- Job: to keep two upright brackets parallel on a pack frame that carries a robot arm.
- The brackets' inner faces are 110 mm apart. Each is 20 mm thick there, with a 5.5 mm hole; the two holes share one axis.
- An M5 x 30 screw with a 1 mm washer comes through each bracket along that axis.
- The arm's main rail joins the same brackets 94.5 mm higher up. It is a 20 x 20 mm slotted aluminium profile, held in stock.
- Load: 33 N m of sideways tilt, from a knock on the hanging hand and the arm's weight. If this piece took all of it, 33 / 0.0945 gives about 350 N of push or pull along its length.
- Two a year, worn indoors.

This is a strut with a screw at each end, and the stock profile of the main rail already suits it. Its core hole of 4.2 mm is the right size for an M5 thread, so no drilling is needed. A round bar would do the same work, but it would have to be bought and drilled for two pieces a year.

I saw it to 110 mm. The length sets the distance between the brackets, so both ends must be square. Each end is tapped 14 mm deep. The screw passes 1 mm of washer and 20 mm of bracket, which leaves 9 mm in the thread, with room below its tip. For 350 N that is ample.

The 20 mm square ends also give the brackets a broad face to pull against, which helps to keep them parallel. The surface stays as bought.

The part in CadQuery (millimetres):

```python
"""Tie rail, drawn standing on end: z runs along its length, which lies level between the brackets."""

import math
import cadquery as cq

MIDLINE = 275  # the wearer's middle
RAIL, SLOT, LIP, SLOT_DEEP, SLOT_WIDE, WEB, CORE = 20, 6, 1.8, 6.3, 11, 1.5, 4.2
RAIL_R = 1.5
TIE_THREAD = 14
BRACKET_T = 20
BRACKET_Y = 200


def polar(radius, angle):
    return radius * math.cos(math.radians(angle)), radius * math.sin(math.radians(angle))


def turned(spots, angle):
    c, s = polar(1, angle)
    return [(c * x - s * y, s * x + c * y) for x, y in spots]


def rail_slot():
    """The corners of the upper slot, from its right lip round to its left."""
    half, web, floor = RAIL / 2, WEB / math.sqrt(2), RAIL / 2 - SLOT_DEEP
    right = [(SLOT / 2, half), (SLOT / 2, half - LIP), (SLOT_WIDE / 2, half - LIP), (SLOT_WIDE / 2, SLOT_WIDE / 2 + web), (floor - web, floor)]
    return right + [(-x, y) for x, y in reversed(right)]


def rail_outline():
    corner = [(RAIL / 2 - RAIL_R + x, RAIL / 2 - RAIL_R + y) for x, y in (polar(RAIL_R, a) for a in range(0, 91, 15))]
    return [p for angle in (0, 90, 180, 270) for p in turned(corner + rail_slot(), angle)]


TIE_L = 2 * (MIDLINE - BRACKET_Y - BRACKET_T)
length = TIE_L
thread = TIE_THREAD

part = (
    cq.Workplane("XY")
    .polyline(rail_outline())
    .close()
    .moveTo(0, 0)
    .circle(CORE / 2)
    .extrude(length)
)
if thread:
    for end in (">Z", "<Z"):
        part = part.faces(end).workplane(origin=(0, 0, 0)).hole(5, thread)  # M5

result = part
```
